- A wrist cuff on a rehabilitation glove opens underneath, along its centre line. This part keeps the edges of that opening off the skin.
- Cuff: 2 mm cloth, 70 × 56 mm inside with 24 mm corners. Measured from its front seam, its rear edge lies 42 mm back under the wrist.
- Opening: 0.6 mm wide when shut. It must still open fully for the hand, and its edges shift as the strap is drawn tighter.
- Cover at least the rear 18 mm of the opening, including the two corners at the rear edge.
- Load: only rubbing and the strap's squeeze.
- Sweat, skin warmth, daily use.
- 30,000 a year.

A soft tongue inside the cuff does this, sewn to one side of the opening only, so that the other side still lifts away. It is 2 mm faced neoprene, cut flat on a steel-rule die; the cloth bends round the wrist by itself and needs no forming.

It runs from 20 to 52 mm behind the cuff's front seam. That covers the last 22 mm of the opening and stands out 10 mm behind, so the cuff's two rear corners lie on cloth and not on skin. Measured straight across it is 62 mm wide, 31 mm to each side, and stays under both edges when they shift. The corners are rounded at 12 mm, because a square corner would curl up and catch as the hand goes in.

The part in CadQuery (millimetres):

```python
"""Underlap. Sewn to one side of the cuff's opening, it lies under the other and stands out behind.

X runs back along the wrist from a point 2 mm in front of the cuff's front seam; the opening is on the -Z side."""

import cadquery as cq

CLOTH = 2
CUFF_W, CUFF_H, CUFF_R = 74, 60, 26  # outside
UNDERLAP_W, UNDERLAP_FROM, UNDERLAP_TO, UNDERLAP_R = 62, 22, 54, 12


def wrist(layer):
    return (
        cq.Workplane()
        .box(2 * CUFF_W, CUFF_W + 2 * layer, CUFF_H + 2 * layer)
        .edges("|X")
        .fillet(CUFF_R + layer)
    )


def wrist_patch(layer, thick, outline):
    """Cloth round the wrist with square-cut edges. Its outside lies layer over the cuff, within the body outline."""
    # the outside faces lie low, the cut sides reach up to z = 0
    faces = wrist(layer).intersect(outline).faces().filter(lambda f: f.Center().z < -CUFF_H / 3).vals()
    pieces = [cq.Solid.makeSolid(face.thicken(-thick).Shells()[0]) for face in faces]
    return cq.Workplane(obj=pieces[0].fuse(*pieces[1:]))


outline = (
    cq.Workplane(origin=((UNDERLAP_FROM + UNDERLAP_TO) / 2, 0, -CUFF_H / 2))
    .box(UNDERLAP_TO - UNDERLAP_FROM, UNDERLAP_W, CUFF_H)
    .edges("|Z")
    .fillet(UNDERLAP_R)
)

result = wrist_patch(-CLOTH, CLOTH, outline)
```
